A cover is needed for the cable side of a training arm's upper link, 200 a year. Students lean on it and knock it, and the wiring behind it needs a flame-retardant enclosure.

Take the elbow axis as datum, with y along the arm away from the shoulder and x to the left, seen from outside with y up. Heights count from the link's milled side face. The face is bounded by three circles: radius 57 at 0, 0; radius 44 at 10, -45; radius 47 at 13, -124. Tangents join the lower two, and 20 mm fillets blend the upper one into them. The cover should follow this edge.

M3 threads, 5.5 mm deep, lie at (±37, 37), (-28, -62), (50, -65), (-16.7, -153.5) and (42.7, -153.5). Leads, couplers and clips stand up to 21 mm above the face. Stay within 40 mm of the face. The cover comes off for service with a hex key.

A closed shell with a curved outline and six screw places suits injection moulding, and ABS V0 gives the toughness and flame resistance. The wall is 2.5 mm, and the sides have 1° of draft so that the shell leaves the mould.

It stands 26 mm off the link. That leaves 23.5 mm inside, 2.5 more than the wiring needs. The outer edge is rounded at 9 mm. Two raised discs, 90 and 55 mm across and 4 mm high, bring the total to 30 mm.

The screws sit at the bottom of wells 6.2 mm wide, which widen outward for draft. Each head bears on a lug only 3.5 mm thick, close to the link. An M3 x 8 screw then has 4.5 mm of thread in the casting. It clamps the lug directly and doesn't bend the outer face. Bosses 10 mm across surround the wells. Beside the upper two wells the side wall is only 1.1 mm thick where the rounding starts, and above that it would run out to a sharp lip. Rounded at 0.3 mm, this lip would still be only 0.6 mm thick. So a notch 6 mm wide opens each of the six wells to the side, from 17 mm above the link up. The wall there ends in a flat at least 1.1 mm wide, with no thin lip to chip or scratch.

The part in build123d (millimetres):

```python
"""Upper arm cable cover.

The origin lies on the shoulder axis, in the arm's middle plane: the elbow axis is at y = 270, the link's face at z = -56, and the cover rises toward -z.
"""

import math
from types import SimpleNamespace as Sizes
from build123d import *

SHOULDER_OFFSET, SHOULDER_HEIGHT = 12, 320  # from the waist axis and the mounting face
UPPER_ARM = 270
FOREARM = 285
ELBOW_RANGE = (-32, 148)
CLEAR = {3: 3.4, 4: 4.5, 5: 5.5, 6: 6.6, 8: 9, 10: 10.5}
COVER_WALL, COVER_LUG, COVER_DRAFT, WELL_D, WELL_BOSS = 2.5, 3.5, 1, 6.2, 10  # covers, with their screws in cored wells
CUP25 = Sizes(size=25, ratio=100, flange=107, flange_t=10, nose=86, nose_l=36, spigot=67, hub=28, hub_out=6, pcd=96, n=8, m=5, ring=(80, 2),
              output=58, proud=0.5, pilot=20, centre=15, out_pcd=42, out_n=8, out_m=8, out_depth=12, out_ring=(53, 1), bore=10, bore_l=15, end_m=4,
              screw_l=25, out_screw_l=20, rim=7, grams=1390)
CUP20 = Sizes(size=20, ratio=100, flange=93, flange_t=10, nose=72, nose_l=28, spigot=56, hub=26, hub_out=7.5, pcd=82, n=8, m=5, ring=(66, 2),
              output=45, proud=0.5, pilot=14, centre=11, out_pcd=32, out_n=8, out_m=6, out_depth=9, out_ring=(40, 1), bore=10, bore_l=15, end_m=4,
              screw_l=25, out_screw_l=16, rim=7, grams=890)
CUP17 = Sizes(size=17, ratio=100, flange=79, flange_t=8, nose=63, nose_l=29, spigot=48, hub=20, hub_out=8, pcd=71, n=6, m=4, ring=(56, 1.5),
              output=38, proud=0.5, pilot=10, centre=8, out_pcd=27, out_n=6, out_m=5, out_depth=8, out_ring=(34, 1), bore=10, bore_l=15, end_m=4,
              screw_l=20, out_screw_l=12, rim=4.5, grams=620)
FRAME60 = dict(side=60, corner=8, flange_t=7, pilot=50, pilot_l=3, pcd=70, m=5, n=4, shaft=14, shaft_l=30, key=5, hub=28, screw_l=12)
FRAME40 = dict(side=40, corner=4, flange_t=5, pilot=30, pilot_l=2.5, pcd=46, m=4, n=4, shaft=8, shaft_l=25, key=3, hub=20, screw_l=10)
MOTOR400 = Sizes(**FRAME60, watts=400, torque=1.27, length=118, grams=1550)
MOTOR200 = Sizes(**FRAME60, watts=200, torque=0.64, length=95, grams=1150)
MOTOR100 = Sizes(**FRAME40, watts=100, torque=0.32, length=99, grams=600)
HTD3 = Sizes(pitch=3, teeth=44, land=0.38, back=0.8, tooth=[(0.35, 1.15), (0.65, 0.94), (0.88, 0.55), (1, 0)], groove=(2, 1.3, 0.3), neck=38)
HTD5 = Sizes(pitch=5, teeth=26, land=0.57, back=1.15, tooth=[(0.45, 2), (1, 1.7), (1.4, 1.1), (1.55, 0)], groove=(3.2, 2.16, 0.45), neck=35)
for mesh in (HTD3, HTD5):
    mesh.pd = mesh.teeth * mesh.pitch / math.pi
    mesh.od = round(mesh.pd - 2 * mesh.land, 2)
    mesh.root = mesh.od / 2 - mesh.groove[1] + mesh.groove[0] / 2
TEETH_START = 6.5
TEETH_W = 10
BIG_STUB = Sizes(bore=50, od=65, width=7, name=6810, flange=92, pcd=80, gauge_r=40, hole=40, grams=52)
SMALL_STUB = Sizes(bore=30, od=42, width=7, name=6806, flange=74, pcd=63, gauge_r=29, hole=23, grams=26)
CHEEK_T = 8
JOINT_GAP = 2
SHOULDER = Sizes(gear=CUP25, stub=BIG_STUB, motor=MOTOR400, side=-1, barrel=40, face=56, web=10, idle_wall=10, stub_at=90,
                 mesh=HTD5, belt_teeth=78, belt_w=9, motor_x=46, motor_way=-1, plate_t=5, plate_m=4, plate_screw_l=12, socket_at=180)
ELBOW = Sizes(gear=CUP20, stub=BIG_STUB, motor=MOTOR200, side=1, barrel=40, face=56, web=8, idle_wall=16, stub_at=-60,
              mesh=HTD3, belt_teeth=127, belt_w=9, motor_x=13, motor_way=-1, plate_t=5, plate_m=4, plate_screw_l=12, socket_at=90)
PITCH_JOINT = Sizes(gear=CUP17, stub=SMALL_STUB, motor=MOTOR100, side=1, barrel=26, face=48, web=6, idle_wall=10, stub_at=0,
                    mesh=HTD3, belt_teeth=108, belt_w=6, motor_x=96, motor_way=0, plate_t=4, plate_m=3, plate_screw_l=10, socket_at=90)
for fork in (SHOULDER, ELBOW, PITCH_JOINT):
    fork.plate_thread = fork.plate_screw_l - fork.plate_t + 0.5
    fork.inner = fork.barrel + JOINT_GAP
    fork.ledge = fork.inner + CHEEK_T
    fork.output = fork.ledge - fork.gear.nose_l
    fork.rear = fork.ledge + fork.gear.flange_t
    fork.hub = fork.rear + fork.gear.hub_out
    fork.belt = fork.hub + TEETH_START + TEETH_W / 2
    fork.centres = (fork.belt_teeth - fork.mesh.teeth) * fork.mesh.pitch / 2
    fork.motor_at = (fork.motor_x, fork.motor_way * math.sqrt(fork.centres**2 - fork.motor_x**2))
SHOULDER.plate, SHOULDER.plate_screws = [(-60, -33), (32, -33), (32, 50), (-60, 50)], [(-51, -23), (-51, 26), (-22, 41), (22, 41)]
ELBOW.plate, ELBOW.plate_screws = [(-28, -32), (28, -32), (43, -6), (43, 8), (30, 60), (-24, 60), (-43, 8), (-43, -6)], [(-37.5, -1), (37.5, -1), (-16, 51), (21, 51)]
PITCH_JOINT.plate, PITCH_JOINT.plate_screws = [(-40, -27), (33.5, -27), (33.5, 27), (-40, 27)], [(-33, -12), (-33, 12), (27.5, -21), (27.5, 21)]
CARRIER_GAP = 1
ELBOW.stop = Sizes(at=ELBOW.stub_at, turn=ELBOW_RANGE, inner=36, outer=48, dog=40, height=22, screws=(41, 13), thread=8, groove=12.5, pad=22, pad_t=12, window=26)
RISER_FOOT_T = 10
RISER_TOP_T = 12
POST_L = 80
RISER_H = RISER_FOOT_T + POST_L + RISER_TOP_T
ELBOW_AT = (0, UPPER_ARM)
HEAD_R, BULGE_R, WAIST_AT, WAIST_R = 57, 47, (10, 225), 44
BULGE_AT = (ELBOW.motor_at[0], UPPER_ARM + ELBOW.motor_at[1])
HEAD_SCREWS = [(-37, 307), (37, 307), (-28, 208), (50, 205)]
HEAD_FAR = 82
HEAD_EDGE = 9
HUB_BOSS, MOTOR_BOSS = (45, 8.5), (27.5, 4)  # radius and height of the raised discs; on this cover both are 4 high
NOTCH_W, NOTCH_ANGLES = 6, (135, 45, 180, 4, -135, -45)  # the wells' notches: width, and the way each one opens, in the order of the screws


def circle_of(pcd, n, start=0, at=(0, 0)):
    """n places, evenly spaced on a circle."""
    return [(at[0] + pcd / 2 * math.cos(a), at[1] + pcd / 2 * math.sin(a)) for a in (math.radians(start + 360 * k / n) for k in range(n))]


class Round(float):
    """The radius of a square corner of a half section, where a plain number is its chamfer."""


def chamfered(corners):
    """Corners (diameter, z) or (diameter, z, chamfer) of a half section, as points (radius, z)."""
    points, out = [(c[0] / 2, c[1]) for c in corners], []
    for k, (c, p) in enumerate(zip(corners, points)):
        if len(c) == 2:
            out.append(p)
            continue
        for q in (points[k - 1], points[(k + 1) % len(points)]):
            out.append(tuple(a + (b - a) * c[2] / math.dist(p, q) for a, b in zip(p, q)))
    return out


def polygon(points, radius=0):
    with BuildSketch() as sketch:
        with BuildLine():
            Polyline(*points, close=True)
        make_face()
        if radius:
            fillet(sketch.vertices(), radius)
    return sketch.sketch


def turned(corners, side=1):
    """A half section revolved about z; side -1 turns it end for end."""
    rounds = [c for c in corners if isinstance(c[-1], Round)]
    with BuildSketch() as section:
        add(polygon([(r, side * z) for r, z in chamfered([c[:2] if c in rounds else c for c in corners])]))
        for d, z, radius in rounds:
            fillet(section.vertices().sort_by_distance((d / 2, side * z, 0))[0], radius)
    with BuildPart() as body:
        revolve(Plane.XZ * section.sketch, Axis.Z)
    return body.part


def cut_round(corners, places=((0, 0),), side=1, plane=Plane.XY):
    """Cuts a round hollow, given by the corners of its wall from the mouth down, at each place."""
    tool = turned([(0, corners[0][1]), *corners, *([(0, corners[-1][1])] if corners[-1][0] else [])], side)
    add([plane.location * Pos(*place) * tool for place in places], mode=Mode.SUBTRACT)


def grown(outline, by):
    with BuildSketch() as sketch:
        offset(outline, by)
    return sketch.sketch


def disc(radius, at=(0, 0)):
    with BuildSketch() as sketch:
        with Locations(at):
            Circle(radius)
    return sketch.sketch


def head_outline():
    with BuildSketch() as outline:
        with Locations(BULGE_AT):
            Circle(BULGE_R)
        with Locations(WAIST_AT):
            Circle(WAIST_R)
        lean, opening = math.atan2(WAIST_AT[1] - BULGE_AT[1], WAIST_AT[0] - BULGE_AT[0]), math.acos((BULGE_R - WAIST_R) / math.dist(WAIST_AT, BULGE_AT))
        add(polygon([(at[0] + r * math.cos(lean + way * opening), at[1] + r * math.sin(lean + way * opening))
                     for at, r, way in ((BULGE_AT, BULGE_R, -1), (WAIST_AT, WAIST_R, -1), (WAIST_AT, WAIST_R, 1), (BULGE_AT, BULGE_R, 1))]))
        with Locations(ELBOW_AT):
            Circle(HEAD_R)
        fillet([v for v in outline.vertices() if abs(math.dist((v.X, v.Y), ELBOW_AT) - HEAD_R) < 0.01 and v.Y < UPPER_ARM - 1], 20)
    return outline.sketch


def head_screws(side):
    return HEAD_SCREWS + (circle_of(2 * BULGE_R - 10, 1, -90, BULGE_AT) if side > 0 else [circle_of(2 * BULGE_R - 10, 1, angle, BULGE_AT)[0] for angle in (-135, -45)])


def pad(outline, start, end, side, edge, taper=COVER_DRAFT):
    """A prism from start to end on one side of the middle plane, with its outer edge rounded."""
    face = outline.face() if outline.face().normal_at().Z * side > 0 else -outline.face()
    with BuildPart() as prism:
        extrude(Pos(Z=side * start) * face, end - start, taper=taper)
        if edge:
            fillet(prism.faces().sort_by(Axis.Z)[-1 if side > 0 else 0].edges(), edge)
    return prism.part


SHOULDER.link = Pos(-SHOULDER_OFFSET, 0, RISER_H + SHOULDER_HEIGHT) * Rot(90, 0, 0)
ELBOW.link = SHOULDER.link * Pos(Y=UPPER_ARM)
PITCH_JOINT.link = ELBOW.link * Pos(X=-FOREARM)
outline = head_outline()
face = ELBOW.face
top = HEAD_FAR
edge = HEAD_EDGE
side = -1
screws = head_screws(-1)
raised = [(disc(HUB_BOSS[0], ELBOW_AT), MOTOR_BOSS[1]), (disc(MOTOR_BOSS[0], BULGE_AT), MOTOR_BOSS[1])]
sunk = ()
over = None

reach = top + 12
flare = 2 * (reach - face) * math.tan(math.radians(0.7 * COVER_DRAFT))
with BuildPart() as room:
    add(pad(grown(outline, -COVER_WALL), face - 1, top - COVER_WALL, side, edge - COVER_WALL))
    for shape, height in raised:
        add(pad(grown(shape, -COVER_WALL), top - COVER_WALL - 0.5, top + height - COVER_WALL, side, 0))
    for _, inside in sunk:
        add(inside, mode=Mode.SUBTRACT)
    cut_round([(WELL_BOSS + flare, reach), (WELL_BOSS, face - 2)], screws, side)
    if over:
        add(pad(disc(over.gear.flange / 2 + CARRIER_GAP), face - 1, over.rear + over.gear.rim + over.gear.m + CARRIER_GAP, side, 0))
with BuildPart() as notch:  # opens a well to the side, where the rounded edge would leave a sharp lip
    low, high = NOTCH_W / 2, (NOTCH_W + flare) / 2
    extrude(Plane.YZ * polygon([(low, side * (top - edge)), (high, side * reach), (-high, side * reach), (-low, side * (top - edge))]), WELL_BOSS, dir=(1, 0, 0))
with BuildPart() as shell:
    add(pad(outline, face, top, side, edge))
    for shape, height in raised:
        add(pad(shape, top - 0.5, top + height, side, 2))
    for outside, _ in sunk:
        add(outside, mode=Mode.SUBTRACT)
    add(room.part, mode=Mode.SUBTRACT)
    cut_round([(WELL_D + flare, reach), (WELL_D, face + COVER_LUG), (CLEAR[3], face + COVER_LUG), (CLEAR[3], face)], screws, side)
    add([Pos(*at) * Rot(0, 0, angle) * notch.part for at, angle in zip(screws, NOTCH_ANGLES)], mode=Mode.SUBTRACT)

result = shell.part
```
